A round gripper, 12.92 mm in diameter, must slide 8 mm up and down in an aluminium holder, thousands of times a day and among lint; this part is its guide. With the holder's top face as datum, the holder offers a 16 H7 bore, 17 mm deep. A spring with a 15.2 mm outside and 13.8 mm inside diameter pushes up on the guide 10 mm below the datum with up to 2.9 N, and then nothing holds it down. The gripper's upper stop is a shim 18 mm across, which comes to rest 2.5 mm above the datum. At assembly a 12.6 mm nose passes through. The yearly number is 400.

Steel takes the sliding wear and spares the softer holder. Free-cutting steel turns cleanly, and seat, shoulder and bore are cut in one holding, so that they share an axis. A thin phosphate coat finishes it.

The spring tries to push the part out, so the press fit must never come out loose. The seat is 16.05 mm to h7, which is 0.014 to 0.05 mm tight in a 16 H7 hole. A taper 1 mm long starts it straight.

The bore is 13 mm. Pressing and coating close it by up to 0.03 mm, which leaves the gripper at least 0.05 mm of play. Guided over 12.1 mm, below the chamfer at the bore's mouth, it can tilt by 0.4° at most.

An 18.5 mm flange, 2.5 mm thick, sets the pressing depth and carries the shim. The lower end face reaches 15.4 mm, enough for the spring.

The model, in CadQuery:

```python
"""Sleeve. Origin under the flange; its lower end is the float spring's upper seat."""

import cadquery as cq

BREAK = 0.4
SLEEVE_SEAT, SLEEVE_BORE, FLANGE_D, FLANGE_T = 16, 13, 18.5, 2.5
SLEEVE_D, SLEEVE_L = SLEEVE_SEAT + 0.05, 10  # turned to h7: the press fit alone holds it against the float spring


def half_section(*points):
    """The half section of a round piece about Z, from (diameter, z) corners."""
    return cq.Workplane("XZ").polyline([(d / 2, z) for d, z in points]).close()


def sleeve_outline():
    c = BREAK
    return [(SLEEVE_D - 0.6, -SLEEVE_L), (SLEEVE_D, 1 - SLEEVE_L), (SLEEVE_D, 0), (FLANGE_D - 2 * c, 0), (FLANGE_D, c), (FLANGE_D, FLANGE_T - c), (FLANGE_D - 2 * c, FLANGE_T)]


sleeve = half_section(
    (SLEEVE_BORE, -SLEEVE_L),
    *sleeve_outline(),
    (SLEEVE_BORE + 2 * BREAK, FLANGE_T),
    (SLEEVE_BORE, FLANGE_T - BREAK),
).revolve(360, (0, 0, 0), (0, 1, 0))

result = sleeve
```
